This nut holds the load of a torque limiter's spring, up to 9.5 kN. It runs on the hub's 2 1/4-16 UN thread, which ends 73 mm from the hub's rear face, the last 1.2 mm being lead-in. It is spun down by hand until it rests on a plate below. With the thickest sprocket that plate's top face is 65.9 mm from the same rear face. The plate has a recess in its top, 65 mm across and 3 mm deep. I want 7 mm of full thread engaged even then.

Three bolts go through the nut on a 76.2 mm circle and push the plate down: 5/16-24, 12.7 mm long under the head, with 1.3 mm of plain shank there. Their heads must stop on the nut when the tips stand out 3.2 mm, which protects the spring. Dusty surroundings, 5,000 a year.

Two numbers fix the thickness: a 12.7 mm bolt that may stand out by 3.2 mm leaves 9.5 mm. The plain shank would jam in the tapped hole before the head seated, so each hole has a counterbore 9 mm wide and 1.5 mm deep.

Resting at 65.9 mm, a flat nut would have only 5.4 mm of full thread. So I add a spigot, 63.5 mm across and 2.5 mm long, that drops into the plate's recess. Then 73 − 63.4 mm, less the lead-in and the nut's own 0.5 mm chamfer, leaves 7.9 mm, against the 7 mm asked for.

The outside is 88.9 mm, round for spinning by hand, and leaves 2.4 mm of wall beside the tapped holes and about 1 mm at the mouths of their counterbores, where the 0.8 mm outer chamfer cuts in. I turn and thread it from hollow C45 bar in the lathe, then drill and tap the three holes.

The model, in FreeCAD:

```python
"""Adjusting nut. z = 0 is the face that rests on the plate below."""

import math

import FreeCAD as App
import Part
from FreeCAD import Vector

EDGE = 0.3                # broken edges
CHAMFER = 0.8
ROOT_R = 0.4              # turned inside corners
BORE_CHAMFER = 0.5
THREAD_D = 57.15          # 2 1/4-16 UN
NUT_D = 88.9
NUT_T = 9.5
SPIGOT_D = 63.5           # keeps 8 mm of thread engaged with the thickest sprocket
SPIGOT_L = 2.5
COUNTERBORE_D = 9         # takes a bolt's thread run-out, so that its head can seat
COUNTERBORE_H = 1.5
BOLTS = 3
BOLT_CIRCLE = 76.2
BOLT_ANGLE = -156
BOLT_D = 7.94
BOLT_ANGLES = [math.radians(BOLT_ANGLE + i * 360 / BOLTS) for i in range(BOLTS)]
BOLT_PLACES = [Vector(math.cos(a), math.sin(a), 0) * (BOLT_CIRCLE / 2) for a in BOLT_ANGLES]


def rim(part, d, *heights):
    """The circular edges of that diameter at those heights."""
    return [e for e in part.Edges if isinstance(e.Curve, Part.Circle)
            and abs(2 * e.Curve.Radius - d) < 1e-3
            and any(abs(e.Curve.Center.z - z) < 1e-3 for z in heights)]


nut = Part.makeCylinder(NUT_D / 2, NUT_T)
nut = nut.fuse(Part.makeCylinder(SPIGOT_D / 2, SPIGOT_L, Vector(0, 0, -SPIGOT_L)))
nut = nut.cut(Part.makeCylinder(THREAD_D / 2, SPIGOT_L + NUT_T, Vector(0, 0, -SPIGOT_L)))
nut = nut.removeSplitter()
nut = nut.makeChamfer(CHAMFER, rim(nut, NUT_D, 0, NUT_T))
nut = nut.makeChamfer(BORE_CHAMFER, rim(nut, THREAD_D, -SPIGOT_L, NUT_T))
nut = nut.makeChamfer(EDGE, rim(nut, SPIGOT_D, -SPIGOT_L))
nut = nut.makeFillet(ROOT_R, rim(nut, SPIGOT_D, 0))
for p in BOLT_PLACES:
    nut = nut.cut(Part.makeCylinder(BOLT_D / 2, SPIGOT_L + NUT_T, p - Vector(0, 0, SPIGOT_L)))
    nut = nut.cut(Part.makeCylinder(COUNTERBORE_D / 2, COUNTERBORE_H,
                                    p + Vector(0, 0, NUT_T - COUNTERBORE_H)))

result = nut
Part.show(result)
```
